- Floor and sides of a rack battery module; carries two 7.5 kg battery packs that slide in from the front. 4,000 a year.
- Datum: middle of the lower front edge; x right, y back, z up.
- Case: 433 wide, y 30 to 375. A cover meets the sides flush at z 75; a web at x 0 ties floor to cover.
- M5 threads, sides: y 45/95/150/200, z 20.25/66.25; y 332, z 66.25. Floor: x -154, y 173/219.
- Door, back face y 30: M3 at x ±210, z 28.85/57.65. Its snaps need x -208.5, z 15–22 and 65–72 free.
- Rear panel, inner face y 373.8: M3 at x ±208, z 26.25/60.25.
- Flush M3 screws from outside: x -8, y 55/167.5/280; x ±198.5, y 55/280; x ±72/±204, y 302; x 0/±162, y 367; right side y 312, z 43.25.
- M3 posts: x 55/205, y 313/355; x 18.5/37.5/-168.5/-187.5, y 312.2; x 28/-178, y 267.9.

Floor and sides in one U need no joint where the load turns the corner. With the web at x 0 carrying the middle, 1.2 mm galvanised steel is enough. At 4,000 a year I punch the blank and bend it on a brake.

The front needs something for the door to screw to, so each side turns in 11.3 mm as a jamb. The right one runs from z 5 to 75. The left one stops at z 24 and 62.5, which leaves the snaps their room. The jambs are bent before the sides, while the sheet is still open. At the rear, 14 mm tabs lie against the panel's inner face.

Threads decide the rest. A 1.2 mm sheet holds only 1.5 turns of M5, so ears and floor get pressed-in nuts in 6.4 mm holes. The tabs get drawn M3 collars 2.3 mm long, over four turns. Posts and door nuts press into 4.2 mm holes. The door nuts set the jambs' 11.3 mm: an M3 clinch nut wants 4.8 mm to a free edge, and a jamb of 11 mm would leave it 4.5. The jambs still clear the battery packs by 0.7 mm. I ask the guide rails' designer to bring the rails' inner faces in to x ±205.2, flush with the jambs; 0.3 mm further out, they would let the right pack catch on its jamb on the way out. The outside screws sit in 5.4 mm countersinks, so nothing stands out into the rack.

The model, in FreeCAD:

```python
"""Base."""

import FreeCAD as App
import Part
from FreeCAD import Vector

WIDTH, DEPTH, HEIGHT = 433, 375, 86.5  # EIA-310 2U bay: 450 x 88.9
SIDE, MID = WIDTH / 2, HEIGHT / 2
FRONT = 30  # depth of the bezels
T, BEND_R, RELIEF = 1.2, 1.2, 2
CORNER = BEND_R + T
SEAM_Z = 75
NICK_Y = (42, 363)  # in the seam
EAR_Y, EAR_PITCH, RAIL_HOLE_Y = (45, 95, 150, 200), 46, 332  # M5, for rack ears and rails
STAND_X, STAND_Y = -204, 196  # M5, for the ears used as tower feet
DIVIDER_SCREW_X, DIVIDER_SCREW_Y = -8, (55, 167.5, 280)
BULKHEAD_SCREW_X, BULKHEAD_SCREW_Y, BULKHEAD_SIDE_Y = (-204, -72, 72, 204), 302, 312
REAR_SCREW_X, REAR_SCREW_Y = (-162, 0, 162), 367
TAB_Z = (18, 68)  # rear tabs of the sides
FLANGE = 14
M3 = 3
SINK_D = 5.4
SINK_HOLE = 3.7
COLLAR_H = 1.1
M5_CLINCH = 6.4
M3_CLINCH = 4.2
BULKHEAD_Y = 294
JAMB, JAMB_Z = 11.3, ((24, 62.5), (5, SEAM_Z))  # keeps the door nuts 4.8 from the free edge
BAY_X = 103
GUIDE_SCREW_X = 198.5
DOOR_Y = FRONT - T
DOOR_SCREW_X = 210
ROW_PITCH = 7.2
TRAY_L = 262
TRAY_Y = BULKHEAD_Y - TRAY_L - 0.1
PLUG_LAP = 14.7
PLUG_X = -75
PLUG_HOLES = 19
PLUG_HOLE_Y = -33
LOCATOR_Y = 236
TAB_SCREW_X, TAB_SCREW_PITCH = 208, 34
BOARD_AT = (130, 334)
BOARD_HOLES = (150, 42)
BOTH = (-1, 1)


# a place is a point on the outside and the direction into the metal
def bottom(x, y):
    return Vector(x, y, 0), Vector(0, 0, 1)


def side(hand, y, z):
    return Vector(hand * SIDE, y, z), Vector(-hand, 0, 0)


def rear(x, z, y=DEPTH):
    return Vector(x, y, z), Vector(0, -1, 0)


DIVIDER_FOOT = [bottom(DIVIDER_SCREW_X, y) for y in DIVIDER_SCREW_Y]
BULKHEAD_FOOT = [bottom(x, BULKHEAD_SCREW_Y) for x in BULKHEAD_SCREW_X]
REAR_FOOT = [bottom(x, REAR_SCREW_Y) for x in REAR_SCREW_X]
BULKHEAD_END = [side(1, BULKHEAD_SIDE_Y, MID)]
GUIDE_FOOT = [bottom(hand * GUIDE_SCREW_X, y) for hand in BOTH for y in DIVIDER_SCREW_Y[::2]]
BASE_SCREWS = DIVIDER_FOOT + GUIDE_FOOT + BULKHEAD_FOOT + BULKHEAD_END + REAR_FOOT
EAR_HOLES = [(y, MID + row * EAR_PITCH / 2) for y in EAR_Y for row in BOTH] + [(RAIL_HOLE_Y, MID + EAR_PITCH / 2)]
SIDE_NUTS = [side(hand, y, z) for hand in BOTH for y, z in EAR_HOLES]
FLOOR_NUTS = [bottom(STAND_X + EAR_Y[1] - EAR_Y[0], STAND_Y + end * EAR_PITCH / 2) for end in BOTH]  # for the other ear's second pair of holes
TAB_SCREWS = [rear(hand * TAB_SCREW_X, MID + end * TAB_SCREW_PITCH / 2) for hand in BOTH for end in BOTH]
DOOR_SCREWS = [(Vector(hand * DOOR_SCREW_X, DOOR_Y, MID + end * 2 * ROW_PITCH), Vector(0, 1, 0)) for hand in BOTH for end in BOTH]
BAYS = [(hand * BAY_X, TRAY_Y) for hand in (1, -1)]
PLUG_SCREWS = [(PLUG_X + hand * PLUG_HOLES / 2, TRAY_L + PLUG_HOLE_Y) for hand in BOTH]
SOCKET_POSTS = [bottom(bx + x, by + y - 2 * PLUG_HOLE_Y - PLUG_LAP) for bx, by in BAYS for x, y in PLUG_SCREWS]
LOCATORS = [bottom(bx + PLUG_X, by + LOCATOR_Y) for bx, by in BAYS]
BOARD_POSTS = [bottom(BOARD_AT[0] + i * BOARD_HOLES[0] / 2, BOARD_AT[1] + j * BOARD_HOLES[1] / 2) for i in BOTH for j in BOTH]


def folded(outside, sweep):
    """A bent strip, its metal to the left of the line `outside`."""
    # all bends are square, to the left as seen against the sweep
    normal = Vector(sweep).normalize()
    left = [normal.cross((b - a).normalize()) * T for a, b in zip(outside, outside[1:])]
    inside = [outside[0] + left[0]]
    inside += [p + a + b for p, a, b in zip(outside[1:-1], left, left[1:])]
    inside += [outside[-1] + left[-1]]
    profile = Part.makePolygon(outside + inside[::-1] + outside[:1])
    strip = Part.Face(profile).extrude(sweep)
    for line, radius in ((inside, BEND_R), (outside, CORNER)):
        middles = [corner + sweep * 0.5 for corner in line[1:-1]]
        edges = [e for e in strip.Edges if any(e.CenterOfMass.distanceToPoint(m) < 0.01 for m in middles)]
        strip = strip.makeFillet(radius, edges)
    return strip


def holes(shape, places, d, depth=T):
    return shape.cut([Part.makeCylinder(d / 2, depth, at, into) for at, into in places])


def countersinks(shape, places):
    shape = holes(shape, places, SINK_HOLE)
    return shape.cut([Part.makeCone(SINK_D / 2, M3 / 2, (SINK_D - M3) / 2, at, into) for at, into in places])


def collars(shape, places, below=T):
    """Drawn collars, tapped M3, in the sheet that starts `below` under each place."""
    places = [(at + into * below, into) for at, into in places]
    shape = shape.fuse([Part.makeCylinder((M3 + T) / 2, T + COLLAR_H, at, into) for at, into in places])
    return holes(shape.removeSplitter(), places, M3, T + COLLAR_H)


base = folded(
    [Vector(x, DEPTH, z) for x, z in ((-SIDE, SEAM_Z), (-SIDE, 0), (SIDE, 0), (SIDE, SEAM_Z))],
    Vector(0, FRONT - DEPTH, 0),
)
for y in NICK_Y:
    base = base.cut(Part.makeBox(WIDTH, 2 * RELIEF, RELIEF, Vector(-SIDE, y - RELIEF, SEAM_Z - RELIEF / 2)))

# jambs for the door and tabs for the rear panel; the right jamb needs a relief at the corner
for hand, (z0, z1) in zip(BOTH, JAMB_Z):
    root = FRONT + CORNER + T
    reach = root - FRONT
    gap = RELIEF if hand < 0 else z0
    base = base.cut(Part.makeBox(2 * reach, 2 * reach, z1 - z0 + 2 * gap,
                                 Vector(hand * SIDE - reach, FRONT - reach, z0 - gap)))
    jamb = folded(
        [Vector(SIDE - JAMB, FRONT, z0), Vector(SIDE, FRONT, z0), Vector(SIDE, root, z0)],
        Vector(0, 0, z1 - z0),
    )
    root = DEPTH - CORNER - 2 * T
    base = base.cut(Part.makeBox(2 * T, 2 * (DEPTH - root), TAB_Z[1] - TAB_Z[0] + 2 * RELIEF,
                                 Vector(hand * SIDE - T, root, TAB_Z[0] - RELIEF)))
    tab = folded(
        [Vector(SIDE, root, TAB_Z[0]), Vector(SIDE, DEPTH - T, TAB_Z[0]), Vector(SIDE - FLANGE, DEPTH - T, TAB_Z[0])],
        Vector(0, 0, TAB_Z[1] - TAB_Z[0]),
    )
    flanges = [jamb, tab]
    if hand < 0:
        flanges = [flange.mirror(Vector(0, 0, 0), Vector(1, 0, 0)) for flange in flanges]
    base = base.fuse(flanges).removeSplitter()

base = countersinks(base, BASE_SCREWS)
base = collars(base, TAB_SCREWS)
base = holes(base, DOOR_SCREWS, M3_CLINCH, 2 * T)
base = holes(base, SIDE_NUTS + FLOOR_NUTS, M5_CLINCH)
base = holes(base, SOCKET_POSTS + BOARD_POSTS + LOCATORS, M3_CLINCH)

result = base
Part.show(result)
```
